Every rail terminal in a distribution board carries a clip-on label that names its circuit and can be changed from the front. The terminals stand at 5.2 mm pitch, and on each front the label has room from 5.2 to 18.1 mm above the rail's axis, between a bridge shaft and a test hole. A groove 5 mm wide, centred at 11.65 mm, opens in that front; its lips are 1.8 mm deep, below them it widens to 5.9 mm for another 1.2 mm, and it is 4.4 mm deep from the terminal's open side; the label bears no load beyond being pressed in, works indoors at -5 to 40 °C, and is needed 80,000 times a year.

The label needs as much writing surface as the 5.2 mm pitch allows, and a snap that fits a short groove. It is 10.7 × 4.9 mm, which leaves 0.3 mm between neighbours and keeps shaft and test hole open.

Two legs, 0.7 mm thick, click behind the groove's lips with barbs of 0.35 mm. They hang from the roof and, along one edge, from the side wall, which ends at the terminal's front. Each gives 0.3 mm on its way in and out. That is sharp bending for such short legs, so the PA6 has no glass, and the snap is to be tested. The grade is flame-retardant, as it sits on live terminals.

The barbs stand 0.3 mm behind each lip, and no tool reaches the legs, so faces square to the pull would lock the label in for good. These faces therefore slope at 45°, falling 0.35 mm over the barb's 0.35 mm, and a pull presses the legs inward. To start that pull, the end wall beside the bridge shaft has a notch at its foot, 0.8 mm high and cut 3 mm in from the label's open side, where a small screwdriver with a 2.5 mm blade lifts the label. The supply must be off for this, as the open shaft leads down to the live bar.

The label is hollow under a 1 mm roof, which frees the legs on three sides and keeps the walls thin. Hollow, legs and notch open to one side, so one core forms them and the injection mould needs no slides.

The model, in CadQuery:

```python
"""Marker. Two barbed legs click into the terminal's groove.

X points up from the rail's axis, Y forward from the rail's face (the terminal's front is at 32), Z along the rail from the terminal's open side.
"""

import cadquery as cq

SIDES = (1, -1)
PLAY = 0.05  # round a part in its moulded pocket
TERMINAL_PITCH = 5.2
TERMINAL_FLOOR = 4.4
TERMINAL_H = 32
MARKER_V = (6.3, 17)
MARKER_H = 2.5
MARKER_GROOVE, MARKER_BARB, MARKER_CATCH_H = 5, 0.35, 30.2
PRY_NOTCH = (0.8, 3)  # its height, and its length from the open side


def mid(span):
    return (span[0] + span[1]) / 2


roof, edge, catch = TERMINAL_H + MARKER_H - 1, MARKER_GROOVE / 2 - PLAY, MARKER_CATCH_H - PLAY
# The barbs' catch faces slope at 45 degrees, so that a pull frees them
leg = [(edge, roof), (edge, catch), (edge + MARKER_BARB, catch - MARKER_BARB), (edge - 0.1, catch - 1), (edge - 0.7, catch - 1), (edge - 0.7, roof)]

width = MARKER_V[1] - MARKER_V[0]
depth = TERMINAL_FLOOR - 0.1 - 0.15
base = cq.Workplane("XY", origin=(mid(MARKER_V), TERMINAL_H, 0.15))

piece = (
    base.box(width, MARKER_H, TERMINAL_PITCH - 0.3, centered=(True, False, False))
    .edges("|Z and >Y")
    .fillet(0.5)
)
piece = piece.cut(base.box(width - 2 * 1.2, roof - TERMINAL_H, depth, centered=(True, False, False)))
# A notch through the end wall beside the bridge shaft, for the screwdriver that lifts the label
piece = piece.cut(cq.Workplane("XY", origin=(MARKER_V[0], TERMINAL_H, 0.15)).box(4, *PRY_NOTCH, centered=(True, False, False)))

for side in SIDES:
    piece = piece.union(
        cq.Workplane("XY", origin=(0, 0, 0.15))
        .polyline([(mid(MARKER_V) + side * s, h) for s, h in leg])
        .close()
        .extrude(depth)
    )

result = piece
```
